Two figures of a table football team, each 32 mm wide with a 16.3 mm bore, ride on this rod and are fixed by M4 bolts through it, 122.5 mm either side of the row's middle. It slides ±180.5 mm and turns in two bearings of 16.4 mm bore, which bear up to 353.5 mm from the table's middle and end at 363 mm. A 122 mm handle takes 112 mm of one end and must never meet the bearing; a cap takes 17 mm of the other end, which must stay outside its bearing. With the handle pulled out, the table may reach 1,000 mm from its middle. A player may press 150 N down on the handle's middle, or pull with 200 N; hands are damp, and 20,000 are needed a year.

Bending decides the section. At full pull the handle's middle is 461 mm beyond the bearing, so 150 N applies 69 N m. The worst place is the nearer bolt hole when it is turned into the top and bottom of the tube. A 16 mm steel tube with a 2.5 mm wall reaches about 325 MPa there, to be tested against S355's 355 MPa. A 2 mm wall would reach about 363 MPa. A solid bar would be nearly twice as heavy to move.

The tube runs 685 mm from the row's middle to the handle's end and 580 mm to the cap's. Pushed fully in, the handle stays 29 mm off the bearing. Pulled fully out, the tip still stands 36 mm beyond the other one.

The tube is cut to 1,265 mm, chamfered 0.8 mm so that rubber slides on, and drilled 4.3 mm in one plane in a jig, so that both figures stand alike. Chrome keeps off rust and runs smoothly.

CAD program (CadQuery, mm):

```python
"""Defence rod."""

import cadquery as cq

ROD_D = 16
ROD_WALL, ROD_CHAMFER = 2.5, 0.8
ROWS = {"Goalkeeper rod": (1, 0, 635, 525), "Defence rod": (2, 245, 685, 580),
        "Midfield rod": (5, 120, 590, 462), "Attack rod": (3, 185, 650, 522)}
M4_HOLE = 4.3
COLLAR_AT = 194


def figure_ys(row):
    count, spacing = ROWS[row][:2]
    return [(k - (count - 1) / 2) * spacing for k in range(count)]


def collar_ys(row):
    return [-COLLAR_AT, COLLAR_AT] if ROWS[row][0] == 1 else []


row = "Defence rod"

rod = (
    cq.Workplane("XZ")
    .workplane(offset=ROWS[row][2])
    .circle(ROD_D / 2)
    .circle(ROD_D / 2 - ROD_WALL)
    .extrude(-sum(ROWS[row][2:]))
    .edges(cq.selectors.RadiusNthSelector(-1))
    .chamfer(ROD_CHAMFER)
)

holes = (
    cq.Workplane("YZ")
    .pushPoints([(y, 0) for y in figure_ys(row) + collar_ys(row)])
    .circle(M4_HOLE / 2)
    .extrude(ROD_D, both=True)
)

result = rod.cut(holes)
```
